The load frame of our pallet truck has an upright 10 mm bulkhead, 718 mm wide between two side plates. The lift's upper link and ram push it toward the forks. We need a member across it, near its top, that leads this push into the side plates: about 5 kN, shared between two points 74 mm either side of the middle.

Another frame's wall stands 71 mm in front of the bulkhead and moves past it.

Four things pass vertically here. Positions are from the truck's middle, then out from the bulkhead's face:
- two power leads in M25 x 1.5 glands, at -290 and -333 mm, both 22 mm out
- a 4 mm switch lead, at 326 mm, 22 mm out
- a punch for driving out the link's spring pin, at 0 mm, about 26 mm out

One per truck, 60 a year.

A flat bar on edge to the bulkhead does the job: 12 mm S355, laser-cut 718 x 45 mm and welded along the bulkhead and to both side plates. Its 45 mm depth lies in the direction of the push and leaves 26 mm to the other frame's wall.

Taken alone, without help from the bulkhead, it sees 2.5 kN × 285 mm = 712 N m. Less the middle hole, the section modulus is about 3,600 mm³, which gives some 200 MPa against a yield of 355.

The two gland holes are tapped M25 x 1.5 straight into the plate. They are the largest cuts, but they lie near one end, where bending is small. The 14 mm punch hole has to be in the middle, close to the bar's centreline, where it costs little strength. A second 14 mm hole passes the switch lead.

CAD program (FreeCAD, mm):

```python
"""Bulkhead rib. It leads the push of the upper link and the ram's moment into the housing's sides.

x = 0 is the truck's middle. The bulkhead's face lies at y = -234, and the rib stands out from it toward -y.
"""

import math
import FreeCAD as App
import Part
from FreeCAD import Vector


def polar(centre, radius, degrees):
    return (centre[0] + radius * math.cos(math.radians(degrees)), centre[1] + radius * math.sin(math.radians(degrees)))


def grid(xs, ys):
    return [(x, y) for x in xs for y in ys]


HALF = 365  # half the body's width
SIDE_T = 6
INNER = HALF - SIDE_T
PLATE = 12  # the rib's thickness
LIFT = 120
BULKHEAD_Y = -234
LID_SWITCH = (326, -256)
BULKHEAD_RIB_W = 45
LEAD_GLAND = 25
LEAD_GLANDS = grid((-290, -333), (-256,))
LINK = 175  # upper link, between its pins
SWING = math.degrees(math.asin(LIFT / 2 / LINK))
LINK_BASE = (-424, 700)
LINK_FRAME = polar(LINK_BASE, LINK, -SWING)


def holes(diameter, *centres):
    """Round holes through the plate."""
    return [Part.makeCylinder(diameter / 2, PLATE + 2, Vector(x, y, -1)) for x, y in centres]


rib = Part.makeBox(2 * INNER, BULKHEAD_RIB_W, PLATE, Vector(-INNER, BULKHEAD_Y - BULKHEAD_RIB_W, 0))
rib = rib.cut(holes(LEAD_GLAND, *LEAD_GLANDS))
rib = rib.cut(holes(14, (0, LINK_FRAME[0]), LID_SWITCH))  # for a punch on the link's spring pin, and for the lid switch's lead

result = rib
Part.show(result)
```
